Two struts rise from an unmanned helicopter's landing gear and hold up its tail boom. This part joins both to a clamp on the boom.

Datum: midway between the clamp's two threads, on its flat underside; x forward, y left, z up, in mm.

- The clamp has M5 threads at y = ±20 and is 16 mm long along the boom.
- The struts come from ahead and below. Each has a flat end, 8 mm thick, with a 6.6 mm hole for an M6 bolt. The holes' centres on the ends' upper faces are at x = 37, y = ±12, z = -10.1.
- Those faces slope down toward the front by 17.8°.
- Each strut pulls or pushes with up to 1,200 N along its length, and the two can act in opposite directions.

It sits outdoors and shakes with the rotor. We build 40 aircraft a year.

Two flat faces at 17.8° to each other call for a folded strip. I laser-cut it from 4 mm stainless steel 304 and bend it once, 18 mm ahead of the clamp's screws. The inside radius is only 4 mm, which 304 takes easily, while hard 6061 sheet would be likely to crack.

The strip is 56 mm wide, enough for the clamp's screws 40 mm apart. The strut bolts lie 20 mm down the slope, 24 mm apart, and the leg ends 12 mm beyond them.

The struts lie under the leg, so their pull acts 6 mm from the middle of the sheet. That bends each 28 mm half with 1,200 × 6 = 7.2 N m. Beside the bolt hole this gives 126 MPa, and the pull itself adds 1,200 / (21.4 × 4) = 14. The sum of 140 MPa is below the steel's yield of about 210.

The 5.5 and 6.6 mm holes are made in a jig after folding, so the bend's tolerance does not shift them.

The model, in FreeCAD:

```python
"""Strut shoe."""

import FreeCAD as App
import Part
from FreeCAD import Vector
from math import asin, atan2, cos, degrees, radians, sin, tan

BOOM_Z = 770
CLEAR = {3: 3.4, 4: 4.5, 5: 5.5, 6: 6.6, 8: 9, 10: 11, 12: 13}

CLAMP_HALF = 31
CLAMP_HOLES = 20
TAILPLANE_CLAMPS_X = (-1710, -1620)
ARCH_X = 350
ARCH_Z = 294
TAB_T = 3
TONGUE_T = 8
STRUT_OFF = (TAB_T + TONGUE_T) / 2
STRUT_TOP_Y = 12
SHOE_T, SHOE_BEND_X, SHOE_HOLE = 4, -1692, 20
SHOE_Z = BOOM_Z - CLAMP_HALF - SHOE_T
REAR_ARCH = Vector(-ARCH_X, 0, ARCH_Z)
SHOE_REACH = Vector(SHOE_BEND_X, 0, SHOE_Z) - REAR_ARCH
STRUT_SLOPE = degrees(atan2(SHOE_REACH.z, -SHOE_REACH.x) - asin((STRUT_OFF + TONGUE_T / 2) / SHOE_REACH.Length))


def make_strut_shoe():
    """Its origin is on the bend, on the underside."""
    slope, start = radians(STRUT_SLOPE), TAILPLANE_CLAMPS_X[0] - SHOE_BEND_X
    corner = SHOE_T / 2 * tan(slope / 2)

    # The bend has the inside radius SHOE_T, about a centre below the underside
    centre = Vector(-SHOE_T * tan(slope / 2), -28, -SHOE_T)

    def on_bend(radius, angle):
        return centre + Vector(sin(angle), 0, cos(angle)) * radius

    inside = [on_bend(SHOE_T, a) for a in (0, slope / 2, slope)]
    outside = [on_bend(2 * SHOE_T, a) for a in (0, slope / 2, slope)]
    low_end = Vector((32 - corner) * cos(slope), -28, -(32 - corner) * sin(slope))
    high_end = low_end + Vector(sin(slope), 0, cos(slope)) * SHOE_T
    low_start = Vector(start - 10, -28, 0)
    high_start = Vector(start - 10, -28, SHOE_T)

    profile = Part.Wire([
        Part.LineSegment(low_start, inside[0]).toShape(),
        Part.Arc(*inside).toShape(),
        Part.LineSegment(inside[2], low_end).toShape(),
        Part.LineSegment(low_end, high_end).toShape(),
        Part.LineSegment(high_end, outside[2]).toShape(),
        Part.Arc(*reversed(outside)).toShape(),
        Part.LineSegment(outside[0], high_start).toShape(),
        Part.LineSegment(high_start, low_start).toShape(),
    ])
    shoe = Part.Face(profile).extrude(Vector(0, 56, 0))

    holes = []
    for s in (1, -1):
        holes.append(Part.makeCylinder(CLEAR[5] / 2, SHOE_T + 2, Vector(start, s * CLAMP_HOLES, -1)))
        hole = Part.makeCylinder(CLEAR[6] / 2, SHOE_T + 2, Vector(SHOE_HOLE, s * STRUT_TOP_Y, -1))
        hole.rotate(Vector(0, 0, 0), Vector(0, 1, 0), STRUT_SLOPE)
        holes.append(hole)
    return shoe.cut(holes)


result = make_strut_shoe()
Part.show(result)
```
